Front frame of a round stage light. It closes the housing and holds the clear cover and the LED board. Heights are from the housing's rim, positive outward; angles are from the right, seen from the front.
- Housing: outer radius 106.5. A lip of outer radius 105.1, 1 thick, rises to 2.8.
- Six bosses, 5.8 across, stand in the housing on radius 95, at 30 degrees and every 60 from there. Their tops are at -49 and take 2.9 mm thread-forming screws, driven from the front.
- Clear disc, 1.5 thick, lying on the lip. It has clearance holes wherever this part passes through, and must not rattle.
- LED board, 1.6 thick, front face at -15.9, with 3.2 mm holes on radius 95 at 60, 120, 240 and 300 degrees. It is screwed on from behind. Notches in its rim, in to radius 89.5 at the six bosses, let this part through.
- Clear opening for the light: at least 170 mm across.
- Front face no higher than 10.
- 30,000 a year; near mains parts; 40 °C rooms.

The bosses lie 49 mm below the rim, so something must bridge that depth. I let the ring do it, with six hollow towers 9 mm across at the foot. Each nests 1.5 mm over its boss, and a short screw goes down a 6.2 mm well to a floor 2.5 mm thick. A long screw from the face would squeeze the whole tower, and its hole would need a far more slender core pin than the well does.

Four posts reach down to the LED board. Their first 10 mm is bored clear, and the screw bites only beyond that.

A skirt laps over the lip with 0.3 mm of play and a small lead-in. The face stands 7 mm high round a window of radius 89.5. Its underside is at 4.5 and the disc's top at 4.3, so pips of 0.2 mm would only just touch the disc, and a disc or lip 0.1 mm under size would already be loose. The twelve pips are therefore 0.5 mm high and press the disc down by 0.3 mm; it flexes that much between them and the lip.

It is moulded in flame-retardant PC-ABS. Towers and posts are cored and drafted along the draw, so a plain two-plate mould does it.

CAD program (FreeCAD, mm):

```python
"""Front ring. Its rim lies on z = 0 and its face looks up. Hollow towers reach down to the housing's bosses, four posts carry the LED board, and pips bear on the cover."""

import FreeCAD as App
import Part
from FreeCAD import Vector
from math import cos, radians, sin, tan

FRONT_R = 106.5
TUB_DEPTH, DEPTH, WALL = 59, 66, 2.5
BOSS_DRAFT = 0.5
LIP_R = 105.1
LIP_H = 2.8
LAP_PLAY = 0.3
BOSS_D, PILOT, SCREW_HOLE = 5.8, 2.3, 3.2  # for 2.9 thread-forming screws
BOARD_T, BOSS_DEPTH = 1.6, 10
LED_DEPTH = 41.5
RING_SCREW_R, RING_SCREWS, RING_HOLE, WINDOW_R = 95, 6, 3.6, 89.5
TOWER_D, WELL_D, NEST, LED_RELIEF = 9, 6.2, 1.5, 10  # the ring's hollow towers, which nest on the housing's bosses; the free length of the LED board's screws
COVER_T = 1.5
PIP_D, PIPS, PIP_PRESS = 3, 12, 0.3  # on the ring, they press the cover down on the housing's lip; it flexes between the two


def polar(r, angle):
    return r * cos(radians(angle)), r * sin(radians(angle))


RING_HOLES = [polar(RING_SCREW_R, 90 + k * 360 / RING_SCREWS) for k in range(RING_SCREWS)]
LED_HOLES = [polar(RING_SCREW_R, angle) for angle in (60, 120, 240, 300)]
PIP_PLACES = [polar(RING_SCREW_R, (k + 0.5) * 360 / PIPS) for k in range(PIPS)]


def cones(places, z, r1, r2, high):
    """Cones that rise from z at the places, from radius r1 to r2."""
    return [Part.makeCone(r1, r2, high, Vector(x, y, z)) for x, y in places]


def drafted(places, z, d, high):
    """Posts that thicken as they rise from z at the places."""
    return cones(places, z, d / 2, d / 2 + high * tan(radians(BOSS_DRAFT)), high)


def pilot(places, z, deep):
    """Screws' holes that narrow as they rise from z at the places."""
    return cones(places, z, PILOT / 2, PILOT / 2 - deep * tan(radians(BOSS_DRAFT)), deep)


high, lean = DEPTH - TUB_DEPTH, 0.05
under, skirt = high - WALL, LIP_R + LAP_PLAY
foot, post = BOSS_DEPTH - TUB_DEPTH, LED_DEPTH + BOARD_T - TUB_DEPTH

profile = [
    (FRONT_R, 0), (FRONT_R, LIP_H), (FRONT_R - lean, high), (WINDOW_R + lean, high),
    (WINDOW_R, under), (skirt - lean, under), (skirt, 1), (skirt + 0.3, 0),
]
outline = Part.makePolygon([Vector(x, 0, z) for x, z in profile + profile[:1]])
ring = Part.Face(outline).revolve(Vector(0, 0, 0), Vector(0, 0, 1), 360)

corner = [
    e for e in ring.Edges
    if isinstance(e.Curve, Part.Circle) and abs(e.Curve.Radius - (skirt - lean)) < 0.001
]  # the skirt's inner corner
ring = ring.makeFillet(0.6, corner)
ring = ring.makeFillet(1.5, [e for e in ring.Edges if e.CenterOfMass.z > high - 0.001])

# towers
ring = ring.fuse(drafted(RING_HOLES, foot - NEST, TOWER_D, under - foot + NEST))
ring = ring.cut(cones(RING_HOLES, foot - NEST, BOSS_D / 2 + 0.5, BOSS_D / 2 + 0.2, NEST))
ring = ring.cut(drafted(RING_HOLES, foot + WALL, WELL_D, high - foot))
ring = ring.cut([
    Part.makeCylinder(RING_HOLE / 2, 2 * WALL, Vector(x, y, foot - WALL))
    for x, y in RING_HOLES
])

# LED board's posts
ring = ring.fuse(drafted(LED_HOLES, post, BOSS_D, under - post))
ring = ring.cut(cones(LED_HOLES, post, SCREW_HOLE / 2 + 0.1, SCREW_HOLE / 2, LED_RELIEF))
ring = ring.cut(pilot(LED_HOLES, post + LED_RELIEF, under - post - LED_RELIEF))

# pips
pip_end = LIP_H + COVER_T - PIP_PRESS
ring = ring.fuse(cones(PIP_PLACES, pip_end, PIP_D / 2 - 0.2, PIP_D / 2, under - pip_end))

result = ring.removeSplitter()
Part.show(result)
```
